- The fixed axle of a robot's drive wheel is clamped up against this part, which decides the wheel's track and toe.
- Datum: the point where the axle's axis crosses the arm's middle plane. x runs along the arm, y along the axle.
- Above: a steel arm tube, 30 mm wide, with its underside 15 mm above the axis. The part is welded to it.
- Below: the axle, 17 mm in diameter, with a notch 36.3 mm long whose flat lies 7 mm above the axis.
- A clamp block comes up from below with four M6 screws at x ±14, y ±10, tightened to 4 N m. Two 4 mm dowels at x ±14, y 0 locate it.
- Tyre load: 740 N upward at worst, at y 71.
- The wheel must come off from below.
- 800 a year.

The gap between the axle's flat and the arm is 15 − 7 = 8 mm, so an 8 mm plate of S235 fills it and gives the M6 screws up to 1.3 diameters of thread. No nuts are needed above, where the arm is in the way.

The plate is 36 mm wide and lies in the 36.3 mm notch, so it holds the track within 0.3 mm. It is 50 mm long, which leaves 8 mm of metal outside each screw's thread.

The tyre tries to rock the axle with 740 N × 71 mm = 53 N m. Over the 20 mm between screw rows that is 2,600 N on a pair. At 4 N m each screw pulls with about 3,300 N, so the joint stays shut.

Dowel holes of 3.98 mm hold their pins tight. The pins stand 28 mm apart, and that base sets the toe. The outline is laser-cut; the holes are then tapped and reamed.

The model, in CadQuery:

```python
"""Axle seat. Lies in the axle's notch, which sets the track; its dowels set the clamp, and so the toe.

z = 0 is the plate's underside, 7 mm above the axle's axis.
"""

import cadquery as cq

SIDES = (-1, 1)  # either side of the middle, in x or y
SEAT_T = 8
AXLE_SEAT_W = 36
CLAMP_L = 65
CLAMP_SCREWS = [(u * 14, v * 10) for u in SIDES for v in SIDES]
CLAMP_DOWELS = [(u * 14, 0) for u in SIDES]
DOWEL_D = 4

result = (
    cq.Workplane("XY")
    .box(CLAMP_L - 15, AXLE_SEAT_W, SEAT_T, centered=(True, True, False))
    .edges("|Z")
    .fillet(2)
    .faces(">Z")
    .workplane(origin=(0, 0, SEAT_T))
    .pushPoints(CLAMP_SCREWS)
    .hole(6)  # M6
    .pushPoints(CLAMP_DOWELS)
    .hole(DOWEL_D - 0.02)
)
```
